Please design the ring that holds the output bearing in a robot arm's joint. All of the arm's bending passes through it: 75 N m with the arm stretched out and loaded, and up to 185 N m in a hard stop.

Depths are from the joint's output face. The crossed roller bearing's outer ring is 66 mm across, its front face 4 mm deep, with bare metal from 58.7 mm outward. The housing has an outside thread, M71 × 0.75, from 4.2 to 12 mm deep, and a shoulder at 13.5. A lip seal, 54 × 58 × 2.5, has to sit in front of the bearing, round the turning output.

The next link turns right at the output face. Arm covers leave 77 mm across. The ring must come off for service. Quantity: 320 a year, eight in each robot.

The load decides the material. Between the 71 mm thread and a 74 mm outside only 1.4 mm of wall remains at the relief, and the bearing pushes on the lip inside that wall, so the wall bends. I estimate 170 MPa in normal use and 360 in a hard stop, to be tested. 6061-T6 yields at about 275, so the nut is 42CrMo4, turned from tube.

A lip 3 mm thick presses on the bearing's outer ring. The housing ends 0.2 mm short of the ring's face, so the lip clamps the ring and never the housing. The skirt stops 1.5 mm before the housing's shoulder for the same reason.

The lip's 58 mm bore holds the seal. The front face stays 1 mm behind the output face, clear of the next link. Two 2.5 mm holes take a pin spanner.

CAD program (FreeCAD, mm):

```python
"""Large bearing nut."""

import math

import FreeCAD as App
import Part
from FreeCAD import Vector

LEAD = 0.3  # lead-in chamfer
LARGE = dict(r=37, bore=50, width=8, nut=71)
Z_FACE = -1
Z_BEARING = -4
RELIEF = 1.5
KEEP_ANGLES = (0, 180)


def sin(angle):
    return math.sin(math.radians(angle))


def cos(angle):
    return math.cos(math.radians(angle))


def polar(r, angles):
    return [(r * cos(a), r * sin(a)) for a in angles]


def turn(profile):
    """Revolves an outline of (r, z) points about z."""
    points = [Vector(r, 0, z) for r, z in profile]
    outline = Part.Face(Part.makePolygon(points + points[:1]))
    return outline.revolve(Vector(0, 0, 0), Vector(0, 0, 1), 360)


def rounds(spots, d, start, end):
    """Cylinders of diameter d from start to end along z."""
    return [Part.makeCylinder(d / 2, abs(end - start), Vector(x, y, min(start, end))) for x, y in spots]


def nut_thread(j):
    """From and to of the thread between joint housing and bearing nut."""
    return (Z_BEARING - RELIEF, Z_BEARING - j["width"])


def bearing_nut_profile(j):
    r, lip, root, (start, end) = j["r"], j["bore"] / 2 + 4, j["nut"] / 2, nut_thread(j)
    inside = [(root + 0.1, Z_BEARING), (root + 0.1, start), (root, start), (root, end)]
    return [(r - LEAD, end), (r, end + LEAD), (r, Z_FACE - LEAD), (r - LEAD, Z_FACE), (lip + LEAD, Z_FACE), (lip, Z_FACE - LEAD), (lip, Z_BEARING), *inside]


def spanner_holes(j):
    return polar(j["r"] - 3.5, KEEP_ANGLES)


def bearing_nut(j):
    """Clamps the bearing's outer ring against the arm's tilting moment, and carries the seal; two holes take a pin spanner."""
    nut = turn(bearing_nut_profile(j))
    return nut.cut(rounds(spanner_holes(j), 2.5, Z_FACE - 2, Z_FACE))


result = bearing_nut(LARGE)
Part.show(result)
```
